Where the lead leaves a small servo, it needs protection from the case's edge, from sharp bends and from dust.
1. The lead is flat: three cores side by side, each 1.3 mm across. It is threaded through before its ends are soldered.
2. The opening in the end wall is 4.9 mm wide and 2.3 mm high, with the lead in its middle. The wall is 1.2 mm thick. The opening is closed from below by the cover, after this part is in.
3. It must not come out when the lead is pulled or pushed.
4. Outside, it may reach 7.5 mm from the wall.
5. Dry, dusty tracks, with the lead flexed at each battery change.

A soft thermoplastic elastomer seals by being squeezed and bends with the lead. The neck is 5.2 × 2.6 mm, 0.3 mm more than the opening each way, so the wall and the cover grip it on all sides.

A flange inside and a collar outside, both 6.6 × 4.0 mm, lock it in the wall against pull and push. Since the opening closes only later, the part slides in sideways and neither of them has to be forced through.

Beyond the collar a sleeve runs on for 4.9 mm and tapers from 5.8 × 3.0 to 5.4 × 2.6 mm. It spreads the lead's bend over its length. The lead runs in three bores of 1.15 mm, 1.3 mm apart and joined by a slit 0.3 mm high. Together they are 3.75 × 1.15 mm, 0.15 mm smaller than the lead each way, so they hug the cores. The flat faces of a plain slot would bridge the four grooves between the round cores, and grains of 0.25 mm could pass there. Here a ridge of elastomer is squeezed into each groove: its section is 0.20 mm², and the groove's is 0.18 mm², so it fills it.

It is injection moulded in a mould of two halves, round a side core that forms the bores and their slit.

The part in build123d (millimetres):

```python
"""Grommet. Built in place along y, which runs outward from the middle of the case, with the lead's centre at z = 0."""

from math import radians, tan
from build123d import *

LENGTH = 27.2
DRAFT = 0.5
LUG_Z = 10.8
SENSOR_ROOM = (5.15, 0.5, 12.4, 1.6)
CORE_D, LEAD_Z = 1.3, 6.5
GROMMET_REACH, GROMMET_COLLAR = 6.5, (6.6, 4.0, 1.6)
SLEEVE_ROOT, SLEEVE_TIP = (5.8, 3.0), (5.4, 2.6)
GROMMET_NECK, GROMMET_FLANGE_T = (5.2, 2.6), 0.8
LEAD_GRIP = 0.15
SLIT_HEIGHT = 0.3  # joins the bores of the three cores
SLOPE = tan(radians(DRAFT))


def end_face(z):
    """How far the end wall's outer face stands from the middle of the case, at height z above the case's underside."""
    return LENGTH / 2 - abs(z - LUG_Z) * SLOPE


def across_y(y, width, height, radius, z=0.0):
    """A rounded section square to y; it is extruded toward +y."""
    with BuildSketch(Plane((0, y, z), x_dir=(1, 0, 0), z_dir=(0, 1, 0))) as outline:
        RectangleRounded(width, height, radius)
    return outline.sketch


outside, inside = end_face(LEAD_Z) + 0.02, SENSOR_ROOM[2] - 0.05
width, height, collar = GROMMET_COLLAR
with BuildPart() as grommet:
    extrude(across_y(inside - GROMMET_FLANGE_T, width, height, 0.6), GROMMET_FLANGE_T)
    extrude(across_y(inside, *GROMMET_NECK, 0.5), outside - inside)
    extrude(across_y(outside, width, height, 0.6), collar)
    fillet(grommet.edges().group_by(Axis.Y)[-1], 0.25)
    loft([across_y(outside + collar, *SLEEVE_ROOT, 1.2), across_y(LENGTH / 2 + GROMMET_REACH, *SLEEVE_TIP, 1.1)], ruled=True)
    fillet(grommet.edges().group_by(Axis.Y)[-1], 0.3)
    with BuildSketch(Plane.XZ):
        # The ridges left between the bores fill the grooves between the cores
        with GridLocations(CORE_D, 0, 3, 1):
            Circle((CORE_D - LEAD_GRIP) / 2)
        Rectangle(2 * CORE_D, SLIT_HEIGHT)
    extrude(amount=-LENGTH, mode=Mode.SUBTRACT)

result = grommet.part
```
